Inside the base and turret of a robot arm, the cable harness has to be anchored at each end of the stretch that twists when the arm swings. Please design the plate that holds the gland there; the same plate serves both places.

Datum is the gland's axis. The gland is M40 × 1.5 with 10 mm of thread, a body 44 across flats and a lock nut 46 across flats and 5 thick. Two hexagon pillars, 10 across flats and tapped M6, end in one plane. They stand 24 mm to either side of the axis and 40 mm below it.

Allow for a 100 N pull on the cables along the gland's axis. The space is dry, but in the turret it is open to carton dust, and cables lie close to the edges. We need 600 a year.

The gland sits 40 mm off the line of its pillars, so a pull on the cables bends the plate at the screws. That moment is 100 × 40 = 4,000 N mm. Across the screw holes 64 − 2 × 6.6 = 50.8 mm of width is left, and at 4 mm thick the stress is 4,000 / (50.8 × 4² / 6) = 30 MPa, little for S235.

Thickness also has a ceiling: 10 mm of thread less a 5 mm nut leaves 5 mm. With 4 mm, one millimetre of thread still shows.

Everything lies in one plane, so the plate is laser cut with no bends. It is 64 × 72 mm with 6 mm corners. The gland hole is Ø40.5 and the screw holes Ø6.6, which takes up small errors in the pillars' spacing. Cables lie close to the edges, so the plate is tumbled to deburr it and then powder coated.

CAD program (FreeCAD, mm):

```python
"""Gland plate. The origin is the middle of the plate, on the face that meets the pillars; the gland's axis is at X = 0, Y = 12."""

import FreeCAD as App
import Part
from FreeCAD import Vector

CLEARANCE = {3: 3.4, 4: 4.5, 5: 5.5, 6: 6.6, 8: 9, 10: 11, 12: 13.5}
BIG_GLAND = 40
GLAND_PLATE_SIZE = (64, 72)
GLAND_PLATE_T = 4
GLAND_OFFSET = 12
PILLAR_REACH = 40
PILLAR_SPAN = 48
PILLAR_HOLES = [(side * PILLAR_SPAN / 2, GLAND_OFFSET - PILLAR_REACH) for side in (-1, 1)]  # in a gland plate

w, h = GLAND_PLATE_SIZE
r = 6
holes = [(BIG_GLAND + 0.5, [(0, GLAND_OFFSET)]), (CLEARANCE[6], PILLAR_HOLES)]

piece = Part.makeBox(w, h, GLAND_PLATE_T, Vector(-w / 2, -h / 2, 0))
corners = [e for e in piece.Edges if abs(e.CenterOfMass.z - GLAND_PLATE_T / 2) < 0.01]
piece = piece.makeFillet(r, corners)
for d, points in holes:
    for x, y in points:
        piece = piece.cut(Part.makeCylinder(d / 2, GLAND_PLATE_T + 2, Vector(x, y, -1)))

result = piece
Part.show(result)
```
